Four of these per truck, 800 a year, hold the lift cranks of a pallet truck to the rear wall of its chassis. They work in pairs: a 25 mm thick crank swings between two lugs with 1 mm free on each side, on a 20 mm pin that stays still in the lugs while the crank turns on its own bush. The pin's axis lies 24.75 mm behind the wall and 145 mm above the floor. When the cylinder reaches its relief pressure, the crank pulls each lug upward with 6 kN. Both cranks share one line of pivots, so all four holes must align once the lugs are fixed to the wall.

The pin stands so close to the wall that a short, broad lug suits it. I cut it by laser from 15 mm S355 plate and weld it on. The 20 mm hole is reamed in line with the others after welding, because welding would pull finished holes out of line. A hole cut at its finished size would leave the reamer nothing to cut, so the laser cuts it at 18 mm, as the program draws it, and a boring bar trues the line before the reamer.

Round the hole the lug has a 24 mm radius, which leaves 14 mm of steel after reaming and just clears the wall. From there straight flanks run out to a foot about 100 mm high. On the side that faces the crank, the weld leaves out the middle 40 mm of the foot: the crank's end has a radius of 22 mm and passes 2.75 mm from the wall and 1 mm from the lug, so a 5 mm fillet there would foul it. That side keeps a run of 30 mm above the gap and one below, and the other side is welded from end to end. The program draws no weld, so a note in it gives the gap.

Under 6 kN the pin presses on 20 × 15 mm with 20 MPa. At the wall the bending moment is 6 kN × 24.75 mm = 149 N·m, and over 15 × 100²/6 = 25,000 mm³ that is 6 MPa. The long foot keeps the weld lightly loaded through many lifts.

CAD program (CadQuery, mm):

```python
"""Crank lug."""

from math import acos, asin, atan2, cos, degrees, hypot, radians, sin
import cadquery as cq

PLATE = 10
LUG = 15
PIN_D = 20
BULKHEAD_Y = 210  # front face
REAR_Y = BULKHEAD_Y + PLATE
HEEL_Y, LIFT = 490, 120
CRANK_PIVOT_AT = (-44, 0)
CRANK_L = 210
LUG_R = 24


def polar(radius, angle):
    return radius * cos(radians(angle)), radius * sin(radians(angle))


CRANK_ANGLE = degrees(asin(LIFT / 2 / CRANK_L))
CRANK_ROOT_Y = HEEL_Y + CRANK_PIVOT_AT[0] - polar(CRANK_L, CRANK_ANGLE)[0]


def lug(thickness, hole, radius, wall, half_width, corner=2):
    """A lug about its hole, standing on a wall at y = wall (below 0) from z = -half_width to half_width."""
    y, z = wall + corner, half_width  # centre of the upper corner's rounding
    normal = degrees(atan2(z, y) - acos((radius - corner) / hypot(y, z)))  # of the upper flank
    flank_y, flank_z = polar(radius, normal)
    end_y, end_z = polar(corner, normal)
    mid_y, mid_z = polar(corner, (normal + 180) / 2)
    return (
        cq.Workplane("YZ")
        .moveTo(flank_y, -flank_z)
        .threePointArc((radius, 0), (flank_y, flank_z))
        .lineTo(y + end_y, z + end_z)
        .threePointArc((y + mid_y, z + mid_z), (wall, z))
        .lineTo(wall, -z)
        .threePointArc((y + mid_y, -z - mid_z), (y + end_y, -z - end_z))
        .close()
        .moveTo(0, 0)
        .circle(hole / 2)
        .extrude(thickness / 2, both=True)
    )


def make_crank_lug(stock=0):
    """Its hole is bored and reamed to PIN_D after welding. The weld leaves out the middle 40 of the foot on the crank's side."""
    return lug(LUG, PIN_D - stock, LUG_R, REAR_Y - CRANK_ROOT_Y, 50)


result = make_crank_lug(stock=2)  # as the laser cuts it
```
